Design the turning shell of a drone's outrunner motor. It joins magnets, shaft and propeller. 1,800 a year.

Datum: underside of the motor's base, z up.
- Magnet ring: 86.96 mm outside, from z = 8 to 20. It runs 0.4 mm off the stator.
- Coils reach z = 21.4.
- Shaft: 12.005 mm. Its head, 15 mm across and 2 thick, lies over the bell and takes the thrust; its underside is at z = 36.9.
- A shim on the upper bearing, 18 mm across, touches you at z = 26.
- Propeller hub: 40 mm across, seated at z = 39, with four M3 screws on a 22 mm circle that reach 6 mm into you.
- A fixed shelf round the motor has a 90.6 mm bore and ends at z = 19.5. Cooling air comes up through the coils and must leave above it.

Peaks: 90 N up, 3 N·m, 3,700 rpm. Rain can reach it.

A 0.4 mm air gap decides the process: magnet seat and shaft bore must run true, so both are turned in one chucking from 6061-T6. The material is light and non-magnetic, and the ring carries the flux itself.

The skirt is 89 mm outside, which clears the shelf by 0.8 mm and leaves 1 mm round the magnets. A shoulder at z = 20 stops the ring. Above it the wall is 2.5 mm thick and has 24 ports of 5 mm, centred at z = 23. They lie over the shelf and fling the air out as the bell turns.

The crown is closed, so rain doesn't fall on the coils. Its 28 mm boss is bored 11.97 mm for a press fit on the shaft and recessed 2.1 mm for the shaft's head. The propeller threads are 7.5 mm deep, with 1.5 mm of metal outside them.

CAD program (CadQuery, mm):

```python
"""Motor bell."""

import math
import cadquery as cq

BEARING_BORE = 12
YOKE_D = 87
YOKE_Z = 8
YOKE_H = 12
BELL_D, BELL_SKIRT_Z, BELL_WEB_Z, BELL_EDGE_Z, BELL_CROWN_Z, BELL_BOSS_D, BELL_TOP = 89, 7, 26, 27.2, 28.2, 28, 39
BELL_PORTS, BELL_PORT_D, BELL_PORT_Z = 24, 5, 23  # they fling out the air that has passed the coils
SHAFT_HEAD_D = 15
SHAFT_HEAD_T = 2
SHAFT_PRESS = 0.03
PROP_PCD = 22
PROP_THREAD = 7.5


def polar(radius, angle, z=0, across=0):
    c, s = math.cos(math.radians(angle)), math.sin(math.radians(angle))
    return (radius * c - across * s, radius * s + across * c, z)


def circle_of(diameter, count=4, start=0):
    return [polar(diameter / 2, start + 360 * k / count)[:2] for k in range(count)]


def turned(outline):
    """A solid about z from (diameter, z) corners."""
    return cq.Workplane("XZ").polyline([(d / 2, z) for d, z in outline]).close().revolve(360, (0, 0), (0, 1))


def drill_hole(d, depth):
    """A blind hole down from z = 0, with the drill's point."""
    return turned([(0, 0), (d, 0), (d, -depth), (0, -depth - 0.3 * d)])


BELL_OUTSIDE = [(BELL_D, BELL_SKIRT_Z), (BELL_D, BELL_EDGE_Z - 0.5), (BELL_D - 1, BELL_EDGE_Z), (BELL_BOSS_D + 3, BELL_CROWN_Z), (BELL_BOSS_D, BELL_CROWN_Z + 1.5), (BELL_BOSS_D, BELL_TOP)]
BELL_HUB = [(SHAFT_HEAD_D + 0.4, BELL_TOP), (SHAFT_HEAD_D + 0.4, BELL_TOP - SHAFT_HEAD_T - 0.1), (BEARING_BORE - SHAFT_PRESS + 0.8, BELL_TOP - SHAFT_HEAD_T - 0.1),
            (BEARING_BORE - SHAFT_PRESS, BELL_TOP - SHAFT_HEAD_T - 0.5), (BEARING_BORE - SHAFT_PRESS, BELL_WEB_Z)]
BELL_INSIDE = [(YOKE_D - 3, BELL_WEB_Z), (YOKE_D - 3, YOKE_Z + YOKE_H), (YOKE_D, YOKE_Z + YOKE_H), (YOKE_D, BELL_SKIRT_Z + 0.4), (YOKE_D + 0.8, BELL_SKIRT_Z)]

bell = turned(BELL_OUTSIDE + BELL_HUB + BELL_INSIDE)

core = drill_hole(2.5, PROP_THREAD + 1.5)
thread = cq.Workplane("XY").circle(1.5).extrude(-PROP_THREAD)  # M3
screw_hole = thread.union(core)
for x, y in circle_of(PROP_PCD, start=45):
    bell = bell.cut(screw_hole.translate((x, y, BELL_TOP)))

port = (
    cq.Workplane("YZ", origin=(BELL_D / 2 - BELL_PORT_D, 0, BELL_PORT_Z))
    .circle(BELL_PORT_D / 2)
    .extrude(BELL_PORT_D + 1)
)
for k in range(BELL_PORTS):
    bell = bell.cut(port.rotate((0, 0, 0), (0, 0, 1), 360 * k / BELL_PORTS))

result = bell
```
